- Carries the turning bell of a drone's motor in two bearings and centres the propeller hub on it.
- Datum: lower face of the lower bearing; heights upward.
- Bearings: 12 mm bore, 8 mm wide, at 0 to 8 and 27 to 35 mm. A loose spacer lies between their inner rings.
- Bell: 15 mm bore from 40 to 50 mm; its top face is at 50 mm.
- Hub: stands on that face, with a 20 mm bore.
- From below, an M8 x 12 screw with a 1.6 mm washer clamps the inner rings.
- Load: 255 N of thrust upward, at up to 3,400 rpm. The torque goes from bell to hub through their own screws.
- Rain and spray drift.
- 1,200 a year.

The shaft carries thrust but no drive torque, so its fits matter more than its strength. I turn it from 420 stainless, harden and temper it to 34 HRC, and grind the three seats.

- **Journal:** 12 mm, up to a shoulder at 35 mm that rests on the upper inner ring. The lower end stops 0.5 mm inside the bearing's face, so the washer clamps the rings and not the shaft.
- **Bell seat:** 15.04 mm in the 15 mm bore, a press fit with a short taper to start it. The neck below it is 14.6 mm and passes through the bore freely.
- **Head:** 19.94 mm across and 3 mm high. The bell lifts against its underside, so thrust does not hang on the press fit. Its rim centres the hub.
- **Thread:** M8, 13 mm deep; about 10 mm of the screw engage.

The part in build123d (millimetres):

```python
"""Motor shaft. z points up from 8 mm below the lower bearing's lower face, so heights here are 8 more than in the brief."""

import math
from collections import namedtuple
from build123d import *

def sin(degrees):
    return math.sin(math.radians(degrees))


def tan(degrees):
    return math.tan(math.radians(degrees))


PITCH = {3: 0.5, 4: 0.7, 5: 0.8, 6: 1, 8: 1.25, 10: 1, 16: 1.5}  # M10 and M16 are fine threads
Z = Vector(0, 0, 1)
Hole = namedtuple("Hole", "at along d depth tap blind")


def tapped(at, along, m, depth, blind=False):
    return Hole(Vector(at), Vector(along), m, depth, True, blind)


TOWER_TOP = 43
BEARING = (12, 28, 8)  # 6001-2RS
BEARING_Z = (8, TOWER_TOP - BEARING[2])
BELL_TOP = 51
BELL_T = 3
BOSS_TOP = 58
SHAFT_SEAT, SHAFT_HEAD = 15, (20, 3)
SHAFT_END = BEARING_Z[0] + 0.5  # short of the bearing's face, so that the washer clamps the inner rings
SHAFT_HOLES = [tapped((0, 0, SHAFT_END), Z, 8, 13, True)]


def rod(at, along, d, length):
    return Solid.make_cylinder(d / 2, length, Plane(at, z_dir=along))


def outline(points):
    """A face from corners (x, y) or (x, y, radius)."""
    marks = []
    for before, here, after in zip(points[-1:] + points[:-1], points, points[1:] + points[:1]):
        p, r = Vector(here[:2]), here[2] if len(here) > 2 else 0
        u, v = (Vector(before[:2]) - p).normalized(), (Vector(after[:2]) - p).normalized()
        half = u.get_angle(v) / 2
        marks.append([p + u * (r / tan(half)), p + (u + v).normalized() * (r / sin(half) - r), p + v * (r / tan(half))] if r else [p])
    edges = []
    for mark, following in zip(marks, marks[1:] + marks[:1]):
        if len(mark) == 3:
            edges.append(Edge.make_three_point_arc(*mark))
        if (following[0] - mark[-1]).length > 1e-6:
            edges.append(Edge.make_line(mark[-1], following[0]))
    face = Face(Wire(edges))
    return face if face.normal_at().Z > 0 else -face


def turned(profile, at=Location()):
    """A solid of revolution from (radius, z)."""
    return at * Solid.revolve(Plane.XZ * outline(profile), 360, Axis.Z)


def drill(holes):
    """Cuts holes in the part that is being built. A blind thread's pilot runs three pitches deeper."""
    cuts = [rod(h.at, h.along, h.d, h.depth) for h in holes]
    cuts += [rod(h.at, h.along, h.d - PITCH[h.d], h.depth + 3 * PITCH[h.d]) for h in holes if h.blind]
    add(cuts, mode=Mode.SUBTRACT)


SHAFT_ROUNDS = [(BEARING[0], SHAFT_END, TOWER_TOP), (SHAFT_SEAT + 0.04, BELL_TOP - BELL_T - 1, BOSS_TOP), (SHAFT_HEAD[0] - 0.06, BOSS_TOP, BOSS_TOP + SHAFT_HEAD[1])]  # ground
JOURNAL_R, PRESS_R, PILOT_R = (d / 2 for d, _, _ in SHAFT_ROUNDS)
SHAFT_PROFILE = [(JOURNAL_R - 0.5, SHAFT_END), (JOURNAL_R, SHAFT_END + 0.5), (JOURNAL_R, TOWER_TOP), (SHAFT_SEAT / 2 - 0.2, TOWER_TOP),
                 (SHAFT_SEAT / 2 - 0.2, BELL_TOP - BELL_T - 1), (PRESS_R, BELL_TOP - BELL_T), (PRESS_R, BOSS_TOP), (PILOT_R, BOSS_TOP), (PILOT_R, BOSS_TOP + SHAFT_HEAD[1])]

with BuildPart() as shaft:
    add(turned([(0, SHAFT_END), *SHAFT_PROFILE, (0, BOSS_TOP + SHAFT_HEAD[1])]))
    drill(SHAFT_HOLES)

result = shaft.part
```
